The right-hand battery door of our storage container needs its outer skin. It keeps rain out and carries the lock gear.

Sideways sizes count from the leaf's free (left) edge, heights from its middle, depths from its outer face.

- The tube frame round the skin leaves 1260 x 2120 mm, from 80 mm sideways.
- Two upright lock rods stand at 160 and 580 mm. Each turns in three bearings, at -1035, -390 and +1035 mm. Their feet are 102 wide and 40 high, lie on the skin at depth 6, and take two 8 mm rivets 70 mm apart.
- Two handle catches, 50 mm wide, are fixed to the skin at 320 and 740 mm, between heights -654 and -560.
- A slab of rock wool starts at depth 33 and is glued to the skin's back.
- Igniting battery gas can push the leaf outward with 5 kPa.

Requirement: 200 a year.

A flat sheet of 1260 x 2120 mm would bulge under 5 kPa, so this skin is 2 mm S235 with five level grooves pressed in. They run from stile to stile, the shorter way. The estimated 65 MPa along the grooves, the inward push of the outer bearings' feet and the outward pull of the middle ones, where the rods bow away from the leaf, are to be tested.

Depth is limited by the wool: 6 + 25 + 2 = 33 mm. The grooves are therefore 25 mm deep, and their backs are the lands that the slab is glued to. Each is 190 mm wide with sloping flanks, so rain runs out over the lower one.

The grooves lie at 0, ±265 and ±800 mm, which keeps the lock gear on flat sheet. Between -705 and -360 mm there is room for the catches and the middle bearings; the outer bearings sit on the flats next to the frame's rails.

Twelve 8.2 mm holes take the bearings' rivets. The blank is laser cut, pressed, trimmed and pierced, then welded into the frame and painted.

CAD program (FreeCAD, mm):

```python
"""Right door skin. x runs from the leaf's middle, 710 from its free edge; y runs inward from the skin's outer face, which lies at depth 6; z is the height from the leaf's middle."""

import math

import FreeCAD as App
import Part
from FreeCAD import Vector


def grid(us, vs):
    return [(u, v) for u in us for v in vs]


def pair(apart, middle=0):
    return (middle - apart / 2, middle + apart / 2)


def span(ends):
    return ends[1] - ends[0]


L = 12192
CORNER_L = 178
BASE_Z, TOP_Z = (30, 230), (2730, 2870)  # bottom and top rails
WALL_Z = (BASE_Z[1], TOP_Z[0])
SIDE_X = (CORNER_L, L - CORNER_L)
POST_W = 100
FRONT_POSTS = (3680, 6160, 7260, 8894)
JAMB_W = 70
SILL_H = 100
OPEN_Z = (WALL_Z[0] + SILL_H, WALL_Z[1] - SILL_H)
BAY_X = (FRONT_POSTS[3] + POST_W, SIDE_X[1])  # frame of the battery doors
WIDE_OPEN = span(BAY_X) / 2 - JAMB_W
DOOR_GAP = 10
WIDE_LEAF = WIDE_OPEN - 2 * DOOR_GAP
LEAF_H = span(OPEN_Z) - 2 * DOOR_GAP
STILE = 80
SKIN_T = 2
PANEL_H = LEAF_H - 2 * STILE
GROOVES, GROOVE_W, GROOVE_SLOPE, GROOVE_D = (-800, -265, 0, 265, 800), 190, 35, 25
RIVET_HOLE = 8.2
ROD_X = (160, 580)
BEARING_Z = (-1035, -390, 132, 1035)
BEARING_RIVETS = pair(70)
LINED_BEARING_Z = (*BEARING_Z[:2], BEARING_Z[-1])  # on the battery leaves


def rounded(corners, radii):
    """Face with the given corners, each rounded to its radius (0 leaves it sharp)."""
    bends = []
    for before, p, after, r in zip(corners[-1:] + corners[:-1], corners, corners[1:] + corners[:1], radii):
        a = (before - p).normalize()
        b = (after - p).normalize()
        half = a.getAngle(b) / 2
        reach = r / math.tan(half)
        middle = p + (a + b).normalize() * (r / math.sin(half) - r)
        bends.append((p + a * reach, middle, p + b * reach))
    edges = []
    for bend, following, r in zip(bends, bends[1:] + bends[:1], radii):
        if r:
            edges.append(Part.Arc(*bend).toShape())
        edges.append(Part.LineSegment(bend[2], following[0]).toShape())
    return Part.Face(Part.Wire(edges))


def folded(path, t):
    """Section in (y, z) of sheet t thick that lies left of the path, bent at each corner to an inside radius of t."""
    points = [Vector(0, y, z) for y, z in path]
    ways = [(b - a).normalize() for a, b in zip(points, points[1:])]
    lefts = [Vector(0, -w.z, w.y) for w in (ways[0], *ways, ways[-1])]
    others = [p + (a + b) * (t / (1 + a.dot(b))) for p, a, b in zip(points, lefts, lefts[1:])]
    radii = [2 * t if a.cross(b).x > 0 else t for a, b in zip(ways, ways[1:])]
    other_radii = [3 * t - r for r in radii]
    return rounded(points + others[::-1], [0, *radii, 0, 0, *reversed(other_radii), 0])


def rod_places(width, hand):
    """x of a leaf's lock rods, from the middle of the leaf."""
    return [hand * (width / 2 - x) for x in ROD_X if x < width / 2]


width = WIDE_LEAF
hand = -1
bearings = LINED_BEARING_Z

folds = [(y, z + dz) for z in GROOVES
         for y, dz in ((0, -GROOVE_W / 2), (GROOVE_D, GROOVE_SLOPE - GROOVE_W / 2), (GROOVE_D, GROOVE_W / 2 - GROOVE_SLOPE), (0, GROOVE_W / 2))]
section = folded([(0, PANEL_H / 2), *reversed(folds), (0, -PANEL_H / 2)], SKIN_T)
skin_w = width - 2 * STILE
skin = section.translated(Vector(-skin_w / 2, 0, 0)).extrude(Vector(skin_w, 0, 0))

holes = [Part.makeCylinder(RIVET_HOLE / 2, SKIN_T + 2, Vector(x + dx, -1, z), Vector(0, 1, 0))
         for x in rod_places(width, hand) for dx, z in grid(BEARING_RIVETS, bearings)]
result = skin.cut(holes)
Part.show(result)
```
